Please design the seal round the piston rod of a small air cylinder. It has to hold up to 10 bar inside and keep light dust outside.

Take the inner flank of its groove, on the pressure side, as zero. The groove is 9.4 mm in diameter and runs to 2.5 mm. From there an 8.2 mm opening, 0.8 mm long, leads to the cover's outer face at 3.3 mm. The seal can only be fitted through that opening. The rod is 6 mm, ground, and slides 40 mm at 500 mm/s. Friction matters, because the cylinder must start at 1.5 bar. When retracted, a plate stops 4.5 mm in front of the cover.

The target life is five million double strokes on the grease put in at assembly.

Pressure comes from one side and dust from the other, so one moulded TPU ring of 90 Shore A carries lips for both. It is soft enough to fold through the 8.2 mm opening and spring out in the groove.

Two pressure lips open toward zero. The inner one is 5.7 mm free on the 6 mm rod, the outer one 9.7 mm in the 9.4 mm groove, so each grips by 0.15 mm on the radius. The inner one is 0.45 mm thick at the tip, the outer one 0.6 mm, and both are about 0.7 mm at the root; air spreads them, and at low pressure only this light grip rubs.

Between inner lip and wiper the bore opens to 6.3 mm, clear of the rod. The wiper, also 5.7 mm, reaches 0.9 mm past the groove and so ends just outside the cover.

The heel is only 9.2 mm across. Its rim stands clear of the groove's 9.4 mm wall, which makes it the place for parting line and gate.

The part in build123d (millimetres):

```python
"""Rod seal."""

from build123d import *

GLAND_D = 9.4  # groove of the rod seal
GLAND_L = 2.5
ROD_D = 6
LIP_GRIP = 0.15  # a lip stands this far into the face that it seals
ROD_LIP_T, ROD_LIP_ROOT_T, ROD_LIP_L = 0.45, 0.7, 1.1  # both pressure lips, inner and outer
ROD_LIP_LAND, ROD_LIP_BACK = 0.5, 0.2
ROD_LIP_BLEND = 0.4
HEEL_D = 9.2  # stands clear of the groove's wall, with the gate's scar
WIPER_OUT = 0.9  # the wiper lip, ahead of the rod seal's heel
WIPER_D, WIPER_TIP_D = 7.6, 6.7


def half_section(points, plane=Plane.XZ):
    """What a round piece is revolved from: (radius, z), or (x, radius) on another plane."""
    with BuildSketch(plane) as sketch:
        with BuildLine():
            Polyline(*points, close=True)
        make_face()
    return sketch.sketch


def rod_seal_section():
    """The pressure lips open toward z = 0, the wiper stands ahead of the heel."""
    rod, out, heel, tip = ROD_D / 2, GLAND_D / 2, ROD_LIP_L + ROD_LIP_BLEND, GLAND_L + WIPER_OUT
    lip, free = rod - LIP_GRIP, rod + LIP_GRIP
    inner_lip = [(free, heel), (lip, ROD_LIP_LAND), (rod, ROD_LIP_BACK), (rod + ROD_LIP_T, ROD_LIP_BACK), (rod + ROD_LIP_ROOT_T, ROD_LIP_L)]
    outer_lip = [(out - ROD_LIP_ROOT_T, ROD_LIP_L), (out - ROD_LIP_T, 0), (out + LIP_GRIP, 0), (out + LIP_GRIP, ROD_LIP_LAND), (HEEL_D / 2, heel)]
    wiper = [(HEEL_D / 2, GLAND_L), (WIPER_D / 2, GLAND_L), (WIPER_TIP_D / 2, tip), (lip, tip), (free, GLAND_L - ROD_LIP_BACK)]
    return inner_lip + outer_lip + wiper


with BuildPart() as seal:
    revolve(half_section(rod_seal_section()), Axis.Z)

result = seal.part
```
